When a cable elbow is taken off a junction in a wet vault, it is parked on a bushing that hangs in this part. The part sits on a flat upright plate, on four M6 bolts spaced 55 mm across and 22 mm up and down; take the centre of that pattern as datum. The bushing has a 17 mm neck. Behind the neck is a foot, 30 mm wide and 12 mm thick, that reaches 28 mm below the neck's centre. It is lowered in from above and then clamped with its own screw, and it brings about 50 N of cable weight. The plate ends 35.5 mm to one side of the datum. Two go on each junction, so 4,000 a year.

The bushing has to drop in from above and then stay, so the part is a hat-shaped bridge with a U-slot open at the top. Inside it is 31 mm wide and 18 mm high, room for the 30 x 12 mm foot. The 18 mm slot takes the neck and leaves a lip of 6.5 mm on each side to hold the foot back.

A tab bent back toward the plate at the lower end stops the foot 22 mm below the datum. The neck's centre then rests 6 mm above the datum, 1.5 mm short of touching the slot's end, so the foot carries the weight. The tab is 25 mm wide and 9 mm deep, long enough to span the brake's die; 50 N at its edge gives under 30 MPa.

The flanges make the base 70 mm wide and put the bolts 10 mm from the walls, clear of the bends.

Stainless 304, 2 mm thick, is laser cut and bent.

CAD program (OpenSCAD, mm):

```openscad
// Parking stand. The origin is the centre of the bolt pattern, on the plate's face; y is up in service, z out from the plate.

$fn = 96;

LIGHT = 2;
BOLT_HOLE = 6.6;
STAND_W = 35;
STAND_H = 20;
STAND_L = 40;
STAND_BASE = 70;
STAND_PITCH = 55;
STAND_ROWS = 22;  // two bolts in each flange
PARK_W = 18;
PARK_DEPTH = 24;
STOP_W = 25;
STOP_H = 9;  // long enough to span the brake's die

eps = 0.01;

// Points of an arc from angle a to angle b
function arc(centre, r, a, b, steps = $fn / 4) =
    [for (i = [0 : steps]) let (t = a + (b - a) * i / steps)
        centre + r * [cos(t), sin(t)]];

// Hat section, bent with an inner radius of one thickness
module section() {
    foot = [STAND_W / 2 + LIGHT, 2 * LIGHT];
    shoulder = [STAND_W / 2 - 2 * LIGHT, STAND_H - 2 * LIGHT];
    for (side = [0, 1])
        mirror([side, 0])
            polygon(concat(
                [[STAND_BASE / 2, 0], [STAND_BASE / 2, LIGHT]],
                arc(foot, LIGHT, 270, 180),
                arc(shoulder, 2 * LIGHT, 0, 90),
                [[0, STAND_H], [0, STAND_H - LIGHT]],
                arc(shoulder, LIGHT, 90, 0),
                arc(foot, 2 * LIGHT, 180, 270)
            ));
}

// Tab that runs out from the lower end and turns back toward the plate
module stop_section() {
    front = -STAND_L / 2 - 2 * LIGHT;
    bend = [front + 2 * LIGHT, STAND_H - 2 * LIGHT];
    polygon(concat(
        [[front + STOP_H, STAND_H]],
        arc(bend, 2 * LIGHT, 90, 180),
        [[front, STAND_H - STOP_H], [front + LIGHT, STAND_H - STOP_H]],
        arc(bend, LIGHT, 180, 90),
        [[front + STOP_H, STAND_H - LIGHT]]
    ));
}

module stand() {
    difference() {
        union() {
            rotate([90, 0, 0])
                linear_extrude(STAND_L, center = true)
                    section();
            // stop for the parking bushing
            rotate([90, 0, 90])
                linear_extrude(STOP_W, center = true)
                    stop_section();
        }

        // parking slot, open at the upper end
        translate([0, STAND_L / 2, STAND_H - LIGHT - eps])
            linear_extrude(LIGHT + 2 * eps)
                hull()
                    for (side = [-1, 1])
                        translate([0, side * (PARK_DEPTH - PARK_W / 2)])
                            circle(d = PARK_W);

        // bolt holes
        for (x = [-1, 1], y = [-1, 1])
            translate([x * STAND_PITCH / 2, y * STAND_ROWS / 2, -eps])
                cylinder(d = BOLT_HOLE, h = LIGHT + 2 * eps);
    }
}

stand();
```
